We need 300 a year of the part that holds a quadcopter's battery under its frame. The 30.6 g craft also lands on it.

- Datum: the frame's flat underside at the craft's centre; z up, +y rear, +x left.
- Battery: a soft pouch, 30 ± 0.4 long in y, 17 wide, 6 thick, centred at (4, 0). It may swell by 0.9 mm and must not be squeezed.
- Its leads leave the middle of the rear end through a taped root 6 mm wide.
- It goes in and out from the rear by hand, without tools, many times a day, and must not slide out in flight.
- Frame fixings: M2 thread-forming countersunk screws, 12 long, from below at (16.8, 0) and (-7, 12.5). The holes above are at least 4.8 deep.
- A USB plug body, 10.6 x 8.5, comes up from below at (-12.7, -5.2), long side along the (1, -1) diagonal, with the battery in place.

The pouch can't be clamped, so it sits in a tray and is held at its ends. The tray is ASA, printed floor down so that the beads run along its latch.

A 0.9 mm floor and 6.9 mm of room make it 7.8 mm tall, which leaves the 0.9 mm for swelling. Sides 0.9 mm thick, with 0.3 mm play, keep the right wall 0.2 mm clear of the USB plug.

The latch is a 10 mm wide tongue cut in the floor. Two 3 mm hooks at its rear stand 6.6 mm apart, either side of the lead root. Pressing it down at 22 mm from its root takes about 1 N and strains it 1.5 x 0.9 x 3 / 22² = 0.84%. The craft must be off the table for that. The front stop leaves 1.4 mm for a soft pad that takes up the battery's length tolerance.

The floor's lip and the left side flare at the mouth. Two 4.2 mm columns take the screws, with the heads sunk 0.1 mm.

The part in FreeCAD (millimetres):

```python
"""Cell holder. A tray under the frame. The cell slides in from the rear, over the hooks of a tongue in the floor, which spring up behind it.
x and y are the brief's, but z = 0 is the underside of the tray's floor; the frame's underside is at z = 7.8."""

import math
import FreeCAD as App
import Part
from FreeCAD import Vector

POST_R = 16.8  # the left screw from the craft's centre
CELL_L = 30
CELL_W = 17
CELL_X = 4  # it lies lengthwise, so far to the left that a micro-B plug of 10.6 x 8.5 passes beside the holder
CELL_ROOM = 6.9  # between the holder's floor and the frame, so that a swollen cell isn't squeezed
HOLDER_WALL, HOLDER_SIDE_H = 0.9, 4.2
HOLDER_PLAY = 0.3  # beside the cell
HOLDER_MOUTH = 15  # where floor and sides end
FLARE_L, FLARE_W, FLOOR_LIP = 2, 1.1, 0.3  # the mouth's lead-in
STOP_W = 10  # the front wall's middle, which reaches the frame
CUSHION_SQUEEZED = 1.4
LATCH_W, LATCH_ROOT, LATCH_SLIT = 10, -7, 0.5
HOOK_W, HOOK_L, HOOK_H = 1.7, 4.6, 3  # one on each side of the cell's leads, with a ramp behind and a square face to the cell
COLUMN_D, COLUMN_FOOT_D, COLUMN_FOOT_H = 4.2, 6, 1.2
HOLDER_BOSS_AT = (-7, 12.5)
FRAME_Z = HOLDER_WALL + CELL_ROOM
M2 = 2
M2_CLEAR = 2.2
SUNK_HEAD_D, SUNK_HEAD_H = 3.8, 1.2  # DIN 965 countersunk, M2
SINK, SINK_PLAY = 0.1, 0.2  # such a head lies so deep under its face, with so much room round head and shank
POSTS = [App.Rotation(Vector(0, 0, 1), 90 * k).multVec(Vector(POST_R, 0, 0)) for k in range(4)]
HOLDER_HOLES = [POSTS[0], Vector(*HOLDER_BOSS_AT, 0)]
STOP_Y = -CELL_L / 2 - CUSHION_SQUEEZED


def countersink():
    """Room for an M2 countersunk screw that goes up from z = 0, as far as its cone ends."""
    rim, bore = SUNK_HEAD_D / 2 + SINK_PLAY, M2 / 2 + SINK_PLAY
    seat = SINK + SUNK_HEAD_H - (rim - M2 / 2)
    head = Part.makeCylinder(rim, seat)
    return head.fuse(Part.makeCone(rim, bore, rim - bore, Vector(0, 0, seat)))


def prism(points, direction):
    """The polygon through the points, extruded."""
    return Part.Face(Part.makePolygon(points + points[:1])).extrude(direction)


inside = CELL_W / 2 + HOLDER_PLAY
outside = inside + HOLDER_WALL
front, catch, throat = STOP_Y - HOLDER_WALL, CELL_L / 2, HOLDER_MOUTH - FLARE_L
hook_top = HOLDER_WALL + HOOK_H
sink = countersink()

# floor
profile = [(front, 0), (HOLDER_MOUTH, 0), (HOLDER_MOUTH, FLOOR_LIP), (throat, HOLDER_WALL), (front, HOLDER_WALL)]
floor = prism([Vector(CELL_X - inside, y, z) for y, z in profile], Vector(2 * inside, 0, 0))

# tongue and hooks
slot_w = LATCH_W + 2 * LATCH_SLIT
floor = floor.cut(Part.makeBox(slot_w, CELL_L, HOLDER_WALL, Vector(CELL_X - slot_w / 2, LATCH_ROOT, 0)))
parts = [Part.makeBox(LATCH_W, catch + HOOK_L - LATCH_ROOT, HOLDER_WALL, Vector(CELL_X - LATCH_W / 2, LATCH_ROOT, 0))]
profile = [(catch, HOLDER_WALL), (catch + HOOK_L, HOLDER_WALL), (catch + HOLDER_WALL, hook_top), (catch, hook_top)]
for x in (CELL_X - LATCH_W / 2, CELL_X + LATCH_W / 2 - HOOK_W):
    parts.append(prism([Vector(x, y, z) for y, z in profile], Vector(HOOK_W, 0, 0)))

# sides; the right one ends in its column, the left one flares
profile = [(-outside, front), (outside, front), (outside, throat), (outside + FLARE_W, HOLDER_MOUTH), (inside + FLARE_W, HOLDER_MOUTH), (inside, throat),
           (inside, STOP_Y), (-inside, STOP_Y), (-inside, HOLDER_MOUTH), (-outside, HOLDER_MOUTH)]
parts.append(prism([Vector(CELL_X + x, y, 0) for x, y in profile], Vector(0, 0, HOLDER_SIDE_H)))
parts.append(Part.makeBox(STOP_W, HOLDER_WALL, FRAME_Z, Vector(CELL_X - STOP_W / 2, front, 0)))

# the columns, each on a foot and tied to its side
tray_room = Part.makeBox(2 * inside, 2 * CELL_L, COLUMN_FOOT_H, Vector(CELL_X - inside, -CELL_L, 0))
tie_w = COLUMN_D - HOLDER_WALL
for hole in HOLDER_HOLES:
    parts.append(Part.makeCylinder(COLUMN_FOOT_D / 2, COLUMN_FOOT_H, hole).cut(tray_room))
    wall = CELL_X + math.copysign(inside, hole.x - CELL_X)
    parts.append(Part.makeBox(abs(hole.x - wall), tie_w, HOLDER_SIDE_H, Vector(min(hole.x, wall), hole.y - tie_w / 2, 0)))
    parts.append(Part.makeCylinder(COLUMN_D / 2, FRAME_Z, hole))

holder = floor.multiFuse(parts).removeSplitter()
for hole in HOLDER_HOLES:
    holder = holder.cut(Part.makeCylinder(M2_CLEAR / 2, FRAME_Z, hole))
    holder = holder.cut(sink.translated(hole))

result = holder.removeSplitter()
Part.show(result)
```
